Inside the head of a foam-skinned outdoor figure, a steel hoop holds the skin in shape. This cross piece carries the hoop on the figure's two spine rails.

Datum: the mid-plane of the head, at the height of the rails' axes.

- Rails: round tubes of 42.4 mm, axes 41.2 mm to each side, each with a level 22 mm hole straight through.
- Hoop: 8 mm round rod, 440 mm wide and 300 mm high outside, corners of 108 mm outside radius, its centre 77 mm above the datum.
- The piece is slid in from one side after the first rail is in place, and must touch the hoop on both sides so that it can be joined there.
- Load: skin and gusts, 100 N up or down at each side of the hoop.
- Damp air, no direct rain. 12 a year.

It has to slide through two 22 mm holes in line, so I use 21.3 mm round tube: 0.7 mm of play is enough to thread it through and small enough to weld shut.

Length comes from the hoop. At the rung's height the hoop is already curving inward through its lower corners. A square-ended tube of 401.6 mm just meets the rod's inner side with its bottom edge, and that is where the weld goes. Coped ends would fit more closely, but they aren't needed for 100 N.

The free arm beyond each rail's axis is 160 mm, so the moment is 16 N m. With a 2 mm wall that gives 30 MPa, far below the 235 MPa of mild steel. Solid bar would only add weight. The tube is sawn square at both ends and needs no holes.

The model, in build123d:

```python
"""Head rung. It lies along x with one end at the origin; the brief's datum is at mid-length, 0.35 mm above the tube's axis."""

import math
from collections import namedtuple
from build123d import *

RUNG_TUBE = (21.3, 2)
HOOP_ROD = 8
HOOPS = {"Rump": (490, 350, 30, [-1090]), "Belly": (550, 305, 30, [-880, -660, -310]),
         "Chest": (460, 320, 42, [-110, 80, 420]), "Head": (440, 300, 77, [875])}
HOOP_CORNER = 108
RUNG_HOLE = 22


def along(point, way):
    """A frame at the point whose z runs that way."""
    return Plane(Vector(point), z_dir=Vector(way)).location


LEAD_IN, LONG_LEAD = 0.5, 1
Sawn = namedtuple("Sawn", "kind size length mitres holes", defaults=((0, 0), ()))


def hole_cutter(hole):
    """A reamed or countersunk hole has a lead-in at its mouth."""
    r, lead = hole.d / 2, {"ream": LEAD_IN, "sink": LONG_LEAD}.get(hole.fit, 0)
    with BuildPart() as part:
        with BuildSketch(Plane.XZ):
            Polygon((0, 0), (r + lead, 0), *[(r, lead)] * bool(lead), (r, hole.depth), (0, hole.depth), align=None)
        revolve()
    return along(hole.at, hole.way) * part.part


RUNG_DROP = (RUNG_HOLE - RUNG_TUBE[0]) / 2  # a rung lies on the floor of its hole


def rung(name):
    """It passes through both rails and ends inside its hoop."""
    width, height, up, _ = HOOPS[name]
    inner, into_corner = HOOP_CORNER - HOOP_ROD, max(up + RUNG_DROP + RUNG_TUBE[0] / 2 - height / 2 + HOOP_CORNER, 0)
    return Sawn("tube", RUNG_TUBE, width - 2 * HOOP_CORNER + 2 * math.sqrt(inner ** 2 - into_corner ** 2))


RUMP_RUNG, BELLY_RUNG, CHEST_RUNG, HEAD_RUNG = map(rung, HOOPS)
cut = HEAD_RUNG

reach = 60
start, end = (reach * math.tan(math.radians(m)) for m in cut.mitres)
cutters = [hole_cutter(hole) for hole in cut.holes]
with BuildPart() as part:
    with BuildSketch(Plane.YZ.offset(-2 * reach)):
        if cut.kind == "rect":
            Rectangle(*cut.size)
        elif cut.kind == "round":
            Circle(cut.size / 2)
        elif cut.kind == "tube":
            Circle(cut.size[0] / 2)
            Circle(cut.size[0] / 2 - cut.size[1], mode=Mode.SUBTRACT)
        else:
            side, wall = cut.size
            RectangleRounded(side, side, 2 * wall)
            RectangleRounded(side - 2 * wall, side - 2 * wall, wall, mode=Mode.SUBTRACT)
    extrude(amount=cut.length + 4 * reach)
    with BuildSketch():
        Polygon((-start, -reach), (cut.length - end, -reach), (cut.length + end, reach), (start, reach), align=None)
    extrude(amount=reach, both=True, mode=Mode.INTERSECT)
    for cutter in cutters:
        add(cutter, mode=Mode.SUBTRACT)

result = part.part
```
